We need the motor-side half of a quick-release propeller coupling, for clockwise rotors. Datum: rotor axis at the top of the motor's bell, z up; mm.

Below: M3 threads at x ±8, and a 4 mm shaft standing 2.5 proud. Above: the propeller's seat rests at z 9. Its cheeks are 9.1 apart in x and reach down on both sides to z 0.3, only from y ±10.3 out to ±16.5. A 4 mm dowel comes down from it to z 4. It has two 3 mm pegs, 2 long, at (5.1, −4.5) and (−5.1, 4.5); seats of the other hand have theirs at (5.1, 4.5) and (−5.1, −4.5), and must not go on.

Two sprung plungers, 5.9 across, slide along y at z 5, with their springs' inner ends at y ±2.8. Each carries a 2.5 mm cross pin, 14 long in x, that travels from y ±8.9 to ±13.

Thrust is 20 N, torque 0.4 N m, at 6,500 rpm outdoors. 400 a year.

The cheeks set the width: a block 9 wide, 33 long and 9 high, 0.1 narrower than the gap. Torque passes through its long sides near their ends, at y ±15.5 where the rounded corners begin, and there it is only about 400 / 31 = 13 N.

Each end has a 6 mm bore, 13.7 deep, for a plunger. That leaves 1.5 mm at the sides and 1.0 above, so I mill it in 7075. Slots 2.9 high and 6.6 long let the cross pins stand out and stop them at both ends of their travel.

One 4.03 hole runs through the middle. The shaft centres the base from below and the dowel centres the seat from above, with 1.5 mm between their ends. Two ears, 2 thick, take the M3 screws to the bell beside the block.

Notches for the pegs, 3.6 across and 2.3 deep, are cut in the top edges at this hand's places only. A seat of the other hand stands 2 mm high on its pegs and can't catch. The base is anodised black.

The part in CadQuery (millimetres):

```python
"""Black coupling base."""

import cadquery as cq

LEAD_IN = 0.4
SHAFT_D = 4
BASE_L, BASE_W, BASE_H, EAR_X, EAR_R, EAR_T = 33, 9, 9, 8, 3.7, 2
PLUNGER_D = 6
PLUNGER_Z = 5
PLUNGER_TRAVEL = 2.6
PLUNGER_FLOOR = 2.8
CROSS_PIN_D = 2.5
CROSS_PIN_Y = 11.5
PIN_SLOT = 2.9
PIN_RESERVE = 1.5
PIN_RUN = (CROSS_PIN_Y - PLUNGER_TRAVEL, CROSS_PIN_Y + PIN_RESERVE)
PEG_AT, PEG_D, PEG_H, PEG_PLAY = (5.1, 4.5), 3, 2, 0.3  # keys a propeller to a motor of its own hand
CLEAR = {2: 2.4, 2.5: 2.9, 3: 3.4}
UP = (True, True, False)


def both(x, *rest):
    return [(x, *rest), (-x, *rest)]


def peg_places(hand):
    """hand is 1 on the red couplings, which turn anticlockwise, and -1 on the black."""
    return [(s * PEG_AT[0], s * hand * PEG_AT[1]) for s in (1, -1)]


hand = -1

half, (inner, outer) = BASE_W / 2, PIN_RUN

block = cq.Workplane("XY").box(BASE_W, BASE_L, BASE_H, centered=UP).edges("|Z").fillet(1)
cheeks = (
    cq.Workplane("XY")
    .box(BASE_W, BASE_L, BASE_H, centered=UP)
    .edges("|Y and >Z")
    .chamfer(LEAD_IN)  # leads the seat's cheeks in
)

ears = (
    cq.Workplane("XY")
    .box(2 * (EAR_X + EAR_R), 2 * EAR_R, EAR_T, centered=UP)
    .edges("|Z")
    .fillet(EAR_R - 0.1)
    .union(cq.Workplane("XY").box(BASE_W, 2 * (EAR_R + 3), EAR_T, centered=UP))
    .edges("|Z")
    .edges(cq.selectors.BoxSelector((-half - 0.5, -EAR_R - 0.5, -1), (half + 0.5, EAR_R + 0.5, EAR_T + 1)))
    .fillet(1.7)
    .faces(">Z")
    .workplane(origin=(0, 0, 0))
    .pushPoints(both(EAR_X, 0))
    .hole(CLEAR[3])
)

pin_slots = (
    cq.Workplane("YZ")
    .pushPoints(both((inner + outer) / 2, PLUNGER_Z))
    .slot2D(outer - inner + CROSS_PIN_D, PIN_SLOT)
    .extrude(BASE_W, both=True)
)

shaft_d = SHAFT_D + 0.03
base = (
    block.intersect(cheeks)
    .union(ears)
    .faces(">Z")
    .workplane(origin=(0, 0, 0))
    .cskHole(shaft_d, shaft_d + 2 * LEAD_IN, 90)
)
for end in (">Y", "<Y"):
    base = (
        base.faces(end)
        .workplane(origin=(0, 0, PLUNGER_Z))
        .cskHole(PLUNGER_D, PLUNGER_D + 2 * LEAD_IN, 90, depth=BASE_L / 2 - PLUNGER_FLOOR)
    )
base = (
    base.cut(pin_slots)
    .faces(">Z")
    .workplane(origin=(0, 0, 0))
    .pushPoints(peg_places(hand))
    .hole(PEG_D + 2 * PEG_PLAY, PEG_H + PEG_PLAY)
)

result = base
```
